Where two busbar trunking lengths meet, this insulating, lidded block (5,000 a year) holds four pairs of copper jaws, 86.4 x 16.5 x 1.5 mm, with 10 mm springs 27 mm either side of the middle, and 14 mm earth springs 30 mm above and below. Each length's blades, 4 x 16.1 mm, enter at 15 mm pitch, 1 mm forward of mid-depth; its open front, 79 mm high, slides past, and its terminal housing must stop 50 mm from the middle under 200 N. A 5 mm stud 35.5 mm above mid-height, finally 32 mm from the middle, reaches 6.25 mm forward of mid-depth, its lower twin ends 3.75 mm behind, and an upside-down length must be barred over 12 mm early; the block hangs on 1.8 mm of steel, 13.75 mm forward, by sealed 4.5 mm holes at ±51 and ±25 mm.

Four live ways need insulation that resists fire, so the block is injection moulded in PA6-GF30 V0, without slides. Partitions 2 mm thick divide four cells, where ledges seat jaws and springs. The springs alone grip, so creeping nylon cannot loosen a contact. Spacers keep empty jaws open.

Barriers run out to 50 mm from the middle, where they part the bare blades and stop each length. On the lower side, a fence toward each length ends at 49 mm. The long stud of an upside-down length strikes it about 49 + 2.5 - 32 = 19.5 mm from home, while the short stud clears it by 1.75 mm. The 78.3 mm high flange guides each length's open front with 0.35 mm a side.

Four 4 mm pegs are heat-staked over the steel. Plugging shears them at 200 / (4 x 12.6) = 4 MPa. Round each peg is a seat for an O-ring. Ridges on the rim melt to weld the lid. The model shows the block as moulded, since 6 mm heads would neither leave a mould without slides nor pass the 4.5 mm holes, and flat ridges would give the weld no point to start from. So the pegs are straight, 1.8 + 2.6 = 4.4 mm proud of the flange (each 32.5 mm³ head takes 32.5 / 12.6 = 2.6 mm of peg), and the ridges are pointed, 0.6 mm high. A 0.6 mm chamfer leads each peg through its O-ring and holes, and costs its head 2 mm³.

The model, in FreeCAD:

```python
"""Joint block, as moulded, before it is staked and welded."""

import FreeCAD as App
import Part
from FreeCAD import Vector
from math import atan2, cos, pi, radians, sin, sqrt, tan

HEIGHT = 92
DEPTH = 27.5
FRONT = -DEPTH / 2
DRAFT = 0.5
ROUND = 0.4
SIDES = (1, -1)


def pair(x, z):
    return [(x, side * z) for side in SIDES]


def corners(x, z):
    return pair(x, z) + pair(-x, z)


WAY_PITCH = 15
WAYS = [WAY_PITCH * k for k in (1.5, 0.5, -0.5, -1.5)]
JOINT_X = 127
LIP = 6.5
STUD_Z = 35.5
BLOCK_END = 77
PARTITION = 2
TUBE_WALL = 2
BLADE_L = 14
TUBE_Y = -1
BLADE_T = 2 * TUBE_WALL
SADDLE_T = 2.4
SLEEVE_T = 0.8
FACE_IN = FRONT
FACE = FACE_IN - SLEEVE_T
FRAME_FIT = 0.35
PLATE_T = 1
PEG_X, PEG_Z, PEG_D, HEAD_D, HEAD_H = 51, 25, 4, 6, 2  # the head is formed by staking
PEG_TAIL = HEAD_H * (3 * HEAD_D**2 + 4 * HEAD_H**2) / (6 * PEG_D**2)  # melts into the head
PEG_LEAD = 0.6  # chamfer at the tip
RING_SEAT = 8
RING_DEPTH = 1.15
JAW_T = 1.5
JAW_W = 16.5
JAW_R = 2
JAW_FLOAT = 0.4
JAW_RAMP = 4
JAW_IN = 12
CLIP_T = 0.6
CLIP_W = 10
CLIP_X = 27
CLIP_Y = -10.65
CELL_L, CELL_H, CELL_WALL = 87, 57, 1.5
FLANGE_L, FLANGE_T, FLANGE_RAKE = 114, 2, 4
FLANGE_H = HEIGHT - 2 * (LIP + FRAME_FIT)  # the lengths' open fronts run on its edges
FENCE_L, FENCE_Y = 16, 2  # on the lower side; it bars the long stud of a length that is upside down
LID_Y = 7.8
LID_GROOVE = 1.2
SLOT_H = BLADE_T + 1.4
RIDGE_W, RIDGE_H = 0.7, 0.6  # melts into a groove of the lid
LEAF_T, LEAF_W, LEAF_R, LEAF_FLAT, LEAF_Y = 0.8, 14, 2, 14, -3  # earth springs, which bear on the bare inside of each length's top and bottom
LEAF_Z, LEAF_POST = CELL_H / 2 + CELL_WALL, 3.4
JAW_LIFT = (2 * JAW_R + JAW_T) * (1 - cos(radians(JAW_IN))) + JAW_RAMP * sin(radians(JAW_IN))
JAW_Z = BLADE_T / 2 + JAW_LIFT

TO_FRONT = Vector(0, -1, 0)
TO_BACK = Vector(0, 1, 0)


def drawn_in(depth):
    """How far the draft brings a wall in over a depth."""
    return abs(depth) * tan(radians(DRAFT))


def panels(y, width, height, places, depth):
    """Drafted rectangles that look to the front; a negative depth goes to the back."""
    (y1, in1), (y2, in2) = sorted([(y, 0), (y - depth, drawn_in(depth))])
    a, b = width / 2, height / 2
    return [
        Part.makeWedge(
            x - a + in1, y1, z - b + in1, z - b + in2, x - a + in2,
            x + a - in1, y2, z + b - in1, z + b - in2, x + a - in2,
        )
        for x, z in places
    ]


def discs(y, diameter, places, depth):
    """Straight round pegs from y to the front."""
    return [Part.makeCylinder(diameter / 2, depth, Vector(x, y, z), TO_FRONT) for x, z in places]


def flange_outline(y, inset=0):
    rake = atan2(FLANGE_RAKE, 2 * FLANGE_RAKE)
    x, z = FLANGE_L / 2 - inset, FLANGE_H / 2 - inset
    u = guide - inset * tan(rake / 2)
    w = FLANGE_H / 2 - FLANGE_RAKE - inset * tan(pi / 4 - rake / 2)
    points = [(u, z), (x, w), (x, -w), (u, -z), (-u, -z), (-x, -w), (-x, w), (-u, z), (u, z)]
    return Part.makePolygon([Vector(px, y, pz) for px, pz in points])


def wall_outline(y, inset=0):
    radius = 1 - inset
    x, z = CELL_L / 2 + CELL_WALL - inset, CELL_H / 2 + CELL_WALL - inset
    u, w = x - radius, z - radius
    mx, mz = u + radius * sqrt(0.5), w + radius * sqrt(0.5)

    def line(*points):
        return Part.LineSegment(*[Vector(px, y, pz) for px, pz in points]).toShape()

    def arc(*points):
        return Part.Arc(*[Vector(px, y, pz) for px, pz in points]).toShape()

    return Part.Wire([
        line((-u, z), (u, z)),
        arc((u, z), (mx, mz), (x, w)),
        line((x, w), (x, -w)),
        arc((x, -w), (mx, -mz), (u, -z)),
        line((u, -z), (-u, -z)),
        arc((-u, -z), (-mx, -mz), (-x, -w)),
        line((-x, -w), (-x, w)),
        arc((-x, w), (-mx, mz), (-u, z)),
    ])


def hollow(room):
    """A drafted room with a rounded floor."""
    return room.makeFillet(ROUND, [e for e in room.Edges if abs(e.CenterOfMass.y - floor) < 0.01])


def cells(y, depth):
    """The four rooms for the jaws."""
    inner = WAY_PITCH - PARTITION
    outer = CELL_H / 2 - WAY_PITCH - PARTITION / 2
    return (panels(y, CELL_L, inner, pair(0, WAY_PITCH / 2), depth)
            + panels(y, CELL_L, outer, pair(0, (CELL_H - outer) / 2), depth))


def melt_ridges():
    """On the long walls and the partitions: pointed, to start the weld."""
    length = CELL_L + 2
    places = [0] + [side * z for z in (WAY_PITCH, (CELL_H + CELL_WALL) / 2) for side in SIDES]
    outline = [(0, -RIDGE_W / 2), (RIDGE_H, 0), (0, RIDGE_W / 2), (0, -RIDGE_W / 2)]
    return [
        Part.Face(Part.makePolygon([Vector(-length / 2, rim + y, z + w) for y, w in outline])).extrude(Vector(length, 0, 0))
        for z in places
    ]


floor, rim, plate = FACE_IN + FLANGE_T, LID_Y + LID_GROOVE, FACE - PLATE_T
ledge = TUBE_Y - JAW_W / 2
guide, home = FLANGE_L / 2 - 2 * FLANGE_RAKE, JOINT_X - BLOCK_END
stops = [side * (CLIP_X + k * (CLIP_W / 2 + 1.2)) for k in (-1, 1) for side in SIDES]

flange = Part.makeLoft([flange_outline(floor), flange_outline(FACE_IN, drawn_in(FLANGE_T))], True, True)
wall = Part.makeLoft([wall_outline(floor), wall_outline(rim, drawn_in(rim - floor))], True, True)
barriers = [(0, k * WAY_PITCH) for k in (-1, 0, 1)]  # they part the bare blades, and stop each length
added = [wall] + panels(floor, 2 * home, PARTITION, barriers, floor - rim)
fences = [(side * (home - 1 - FENCE_L / 2), -STUD_Z) for side in SIDES]  # only the short stud passes
added += panels(floor, FENCE_L, SADDLE_T, fences, floor - FENCE_Y)
posts = corners(LEAF_FLAT / 2, LEAF_Z + LEAF_T + LEAF_R)  # in the earth springs' bends
post_h = LEAF_Y - floor
added += [
    Part.makeCone(LEAF_POST / 2, LEAF_POST / 2 - drawn_in(post_h), post_h, Vector(x, floor, z), TO_BACK)
    for x, z in posts
]
added += panels(floor, CELL_WALL, 2 * LEAF_R, corners(LEAF_FLAT / 2, LEAF_Z + 1), floor - LEAF_Y + LEAF_W / 2)  # their ledges
block = flange.fuse(added).removeSplitter()
block = block.cut([hollow(room) for room in cells(rim, rim - floor)])

block = block.fuse(panels(floor, CELL_WALL, CELL_H + 1, [(x, 0) for x in stops], floor - ledge)).removeSplitter()  # ledges beside the springs
slots = [(side * CELL_L / 2, z) for side in SIDES for z in WAYS]  # through end walls and outer ledges, with room for the blades' play
block = block.cut(panels(rim, 2 * BLADE_L, SLOT_H, slots, rim - CLIP_Y - CLIP_T / 2))

added = panels(floor, CELL_WALL, CELL_H + 1, [(side * CLIP_X, 0) for side in SIDES], floor - CLIP_Y + CLIP_T / 2)  # their seats
spacers = [(x, z) for x in stops[:2] for z in WAYS]  # they keep empty jaws open
added += panels(floor, CELL_WALL + 0.4, 2 * (JAW_Z - JAW_FLOAT), spacers, floor - TUBE_Y - JAW_W / 4)
block = block.fuse(added).removeSplitter()

block = block.cut(discs(FACE_IN + RING_DEPTH, RING_SEAT, corners(PEG_X, PEG_Z), RING_DEPTH))
lead = plate - PEG_TAIL + PEG_LEAD  # where the pegs' chamfers start
added = discs(floor, PEG_D, corners(PEG_X, PEG_Z), floor - lead)
added += [
    Part.makeCone(PEG_D / 2, PEG_D / 2 - PEG_LEAD, PEG_LEAD, Vector(x, lead, z), TO_FRONT)
    for x, z in corners(PEG_X, PEG_Z)
]
added += melt_ridges()
block = block.fuse(added).removeSplitter()

result = block
Part.show(result)
```
